A vehicle's chassis is hinged across so that it follows ramps. Two of these parts, fixed to the rear half, reach forward over the wheel drives to the hinge pins. Dimensions are in mm from the hinge axis.

- Hinge: 20 mm pin, dry bush 20 x 23 x 15, fork slot 16 wide with 23 of room below the axis. Swing ±3°.
- Rear half: upright face with four M10 threads, 72 x 24 apart, and two 8 mm dowels 44 apart, all centred 225 behind and 3 above. The floor there is 23 below the axis.
- In the way: a drive housing of 90 diameter, centred 100 behind and 7 below, which does not swing with the part.
- Covers are 135 above. A cable plate lies on top of the part, held by two M4 screws 88 apart, centred 100 behind.
- Load at each pin: up to 3 kN lengthwise pull and 1.3 kN upward.
- 600 a year.

The straight way from pin to pad runs through the drive housing, so the arm arches over it. Its underside is 48 mm above the hinge axis, 10 mm over the housing. At 3 degrees of swing the arm sinks 5 mm there, and about 5 mm is left.

Arching gives both loads a lever. At the rear end of the top bar they add up to 1.3 kN x 138 mm + 3 kN x 67 mm = 380 N m. The bar is 38 mm high and 15 mm thick, so it sees about 110 MPa with the direct pull. S355 plate takes that with a wide margin, and 15 mm suits both the fork slot and the bush.

The outline is cut from plate, and the eye is bored to 23 mm. Its radius of 19 mm clears the fork's floor by 4. The dowels carry the position and the screws clamp. The dowel holes are 8.03 mm, a slip fit that takes up scatter in the dowels' distance. The flat top has two M4 threads for the cable plate.

The model, in CadQuery:

```python
"""Hinge arm. Drawn in (x, z) of the robot: x runs to the rear and z up, and the hinge axis lies at (-100, 92)."""

import cadquery as cq

LINK_T = 15
BUSH_OD = 23
PIVOT_X = (-150, 125)
BASE_PIVOT_Z = 92
HINGE_X = -100
HINGE_Z = BASE_PIVOT_Z
ARM_EYE_R, ARM_TOP, ARM_FOOT, ARM_PAD = 19, 178, 71, (PIVOT_X[1], 95)
ARM_EDGE = [(HINGE_X - ARM_EYE_R, 108), (-62, ARM_TOP), (60, ARM_TOP), (104, 119), (174, 119), (174, ARM_FOOT), (74, ARM_FOOT), (74, 88), (38, 140), (-40, 140), (HINGE_X + ARM_EYE_R, 96)]
ARM_DOWEL_HOLE = 8.03                             # a slip fit, which takes up the scatter of the two dowels' distance
TAP_PITCH = {3: 0.5, 4: 0.7, 5: 0.8, 6: 1, 8: 1.25, 10: 1.5, 12: 1.75}
FREE_HOLE = {3: 3.4, 4: 4.5, 5: 5.5, 6: 6.6, 8: 9, 10: 11}
SIDES = (-1, 1)

ends = [(HINGE_X + s * ARM_EYE_R, HINGE_Z) for s in SIDES]
piece = (
    cq.Workplane("XY")
    .moveTo(*ends[0])
    .polyline([*ARM_EDGE, ends[1]], includeCurrent=True)
    .threePointArc((HINGE_X, HINGE_Z - ARM_EYE_R), ends[0])
    .close()
    .extrude(LINK_T)
)

# all corners but the two where the eye's arc runs smoothly into the sides
piece = piece.edges("|Z").filter(lambda e: abs(e.Center().y - HINGE_Z) > 1).fillet(8)

piece = (
    piece.faces(">Z")
    .workplane(origin=(HINGE_X, HINGE_Z, LINK_T))
    .cskHole(BUSH_OD, BUSH_OD + 1.2, 90)
)
piece = (
    piece.faces(">Z")
    .workplane(origin=(*ARM_PAD, LINK_T))
    .rarray(72, 24, 2, 2)
    .hole(FREE_HOLE[10])
)
piece = (
    piece.faces(">Z")
    .workplane(origin=(*ARM_PAD, LINK_T))
    .rarray(44, 1, 2, 1)
    .hole(ARM_DOWEL_HOLE)
)

# blind M4 threads for the cable plate, with the tap's drill three pitches further
piece = (
    piece.faces(">Y")
    .workplane(origin=(0, ARM_TOP, LINK_T / 2))
    .rarray(88, 1, 2, 1)
    .cboreHole(round(4 - TAP_PITCH[4], 1), 4, 10, depth=10 + 3 * TAP_PITCH[4])
)

result = piece
```
